The outside of a drive wheel needs a cover over its screws and gear lid. It takes knocks from pallets and feet, and comes off at each tyre change.

z = 0 is the tyre's outer side, positive outward. The rim's bore is 115 mm and ends at z = 0. Inside it, a gear ring 95.8 mm across ends at z = -1. On that lies the gear lid, 84 mm across, with its face at z = 1 and a dome 64 mm wide up to z = 3.2. Three lid screws on a 75 mm circle have heads 7.6 wide and 2.2 high; they must stay tight when the cover is off. Midway between them, on the same circle, three M4 threads in the gear ring are free for you, through holes in the lid.

Stay within z = 8, since the wheel swings close to the chassis. Dust and damp mopping; 1,000 a year.

Everything it covers is round, so the cap is turned from a sawn disc of C45 and nickel plated against damp. No tool is needed, and steel takes the knocks.

It seats on the lid's face at z = 1. A 64.5 mm pocket, 2.5 mm deep, clears the dome and leaves 2.5 mm of steel over it, which puts the outer face at z = 6. A skirt with a 96 mm bore slips over the gear ring and centres the cap. At 113 mm outside it fills the rim's mouth with 1 mm to spare all round.

From the tyre's side, the edge slopes in to 88 mm, so that things glance off. Three M4 screws sit in 3 mm deep counterbores. Three blind reliefs, 8.5 mm wide, fit over the lid screws' heads. They let the lid stay shut, and show which way round the cap goes.

CAD program (CadQuery, mm):

```python
"""Hub cap. z points outward as in the brief, but the tyre's outer side, the brief's z = 0, lies at z = 61 here (WHEEL_OUT)."""

import cadquery as cq

LEAD = 0.5  # lead-in chamfer
CLEAR = {3: 3.4, 4: 4.5, 5: 5.5, 6: 6.6}
TREAD_W = 52
HUB_Z = 9
HUB_D = 96
RING1_TOP = 60
LID_T = 2
CAP_D, CAP_FACE_D, CAP_H, CAP_PCD, CAP_N, CAP_CBORE = 113, 88, 6, 75, 3, (8, 3)
CAP_POCKET_D, CAP_POCKET_L, CAP_SKIRT_L, CAP_RELIEF_D = 64.5, 2.5, 2, 8.5
WHEEL_OUT = HUB_Z + TREAD_W
CAP_TOP = WHEEL_OUT + CAP_H
LID_FACE = RING1_TOP + LID_T

CAP_FLOOR, CAP_LOW = LID_FACE + CAP_POCKET_L, RING1_TOP - CAP_SKIRT_L
HUB_CAP = [
    (0, CAP_FLOOR),
    (CAP_POCKET_D / 2, CAP_FLOOR),
    (CAP_POCKET_D / 2, LID_FACE),
    (HUB_D / 2, LID_FACE),
    (HUB_D / 2, CAP_LOW + LEAD),
    (HUB_D / 2 + LEAD, CAP_LOW),
    (CAP_D / 2 - LEAD, CAP_LOW),
    (CAP_D / 2, CAP_LOW + LEAD),
    (CAP_D / 2, WHEEL_OUT),
    (CAP_FACE_D / 2, CAP_TOP),
    (0, CAP_TOP),
]

cap = cq.Workplane("XZ").polyline(HUB_CAP).close().revolve(360, (0, 0), (0, 1))
cap = (
    cap.copyWorkplane(cq.Workplane("XY", origin=(0, 0, CAP_TOP)))
    .polarArray(CAP_PCD / 2, 60, 360, CAP_N)
    .cboreHole(CLEAR[4], CAP_CBORE[0], CAP_CBORE[1])
)
# the heads of the lid's screws clock the cap
reliefs = (
    cq.Workplane("XY", origin=(0, 0, LID_FACE))
    .polarArray(CAP_PCD / 2, 0, 360, CAP_N)
    .circle(CAP_RELIEF_D / 2)
    .extrude(CAP_POCKET_L)
)

result = cap.cut(reliefs)
```
